- Closes the round service window at the elbow end of a robot's link arm. Behind it are the screws of the elbow reducer, reached only for repair.
- The window is 176 mm across. Round it lies a flat machined land, 213 mm outside.
- Six M5 threads, 10 mm deep, are equally spaced on a 194 mm circle about the window's centre.
- It keeps out weld spatter and dust. There is no oil or pressure behind it.
- Hoses swing past outside, so cover and fastenings together may stand at most 10 mm proud, with nothing to snag on.
- It rides at the far end of a moving link.
- 400 a year.

With no pressure to hold, a flat disc is enough. I cut it by laser from 3 mm aluminium sheet and paint it; no fold or machining follows.

The diameter is 208 mm. That overlaps the window by 16 mm all round and stays 2.5 mm inside the edge of the land, so no rim sticks out for a hose to catch. Six holes of 5.5 mm on the 194 mm circle leave 4.25 mm of metal to the edge.

At 3 mm the disc weighs under 0.3 kg and lies flat between screws about 100 mm apart. M5 × 10 button screws then reach 7 mm into the threads. Their heads are 2.75 mm high, so the whole stands under 6 mm proud.

The model, in CadQuery:

```python
"""Upper hub cover."""

import math
import cadquery as cq


def polar(r, degrees):
    return r * math.cos(math.radians(degrees)), r * math.sin(math.radians(degrees))


def ring(diameter, count, start=0):
    return [polar(diameter / 2, start + 360 * k / count) for k in range(count)]


CLEARANCE = {3: 3.4, 4: 4.5, 5: 5.5, 6: 6.6, 8: 9, 10: 11, 12: 13.5, 16: 17.5, 20: 22}
COVER = 208


def cover_spots(cover):
    return ring(cover - 14, 6)


def hub_cover(cover):
    thick = 3
    return (
        cq.Workplane("XY")
        .circle(cover / 2)
        .pushPoints(cover_spots(cover))
        .circle(CLEARANCE[5] / 2)
        .extrude(thick)
    )


result = hub_cover(COVER)
```
